Three of these tie the two sides of a welded bench frame together just above the floor: at the front, the middle and the rear.

- Each spans 880 mm between the inner faces of steel tubes 40 mm wide with 2 mm walls.
- The frame stands on 6 mm foot plates.
- Operators stand on the front one: 1 kN at the middle of the span.
- It is mopped round and kicked, in an otherwise dry hall.
- 36 are needed a year.

Standing on the rail governs it: 1,000 N × 880 / 4 = 220 N m. A 40 × 6 mm flat bar would see over 900 MPa, so the section has to be deeper, and hollow to stay light.

A 40 × 25 mm S235 tube with a 2 mm wall, laid flat, reaches 121 MPa even if its ends are taken as free to turn. Its top is then 31 mm above the floor. The 40 mm width matches the tubes at its ends, and equal walls make an even weld.

The rail is sawn square to 880 mm and has no holes, because nothing is bolted to it. It is powder coated together with the frame.

The part in CadQuery (millimetres):

```python
"""Floor cross rail."""

import cadquery as cq

WIDTH = 960
TUBE, TUBE_R, FLAT_TUBE = 40, 4, 25
TUBE_WALL = 2
CROSS_L = WIDTH - 2 * TUBE


def frame_tube(length, height):
    bore = (
        cq.Workplane("XY")
        .rect(TUBE - 2 * TUBE_WALL, height - 2 * TUBE_WALL)
        .extrude(length)
        .edges("|Z")
        .fillet(TUBE_R - TUBE_WALL)
    )
    return cq.Workplane("XY").rect(TUBE, height).extrude(length).edges("|Z").fillet(TUBE_R).cut(bore)


result = frame_tube(CROSS_L, FLAT_TUBE)
```
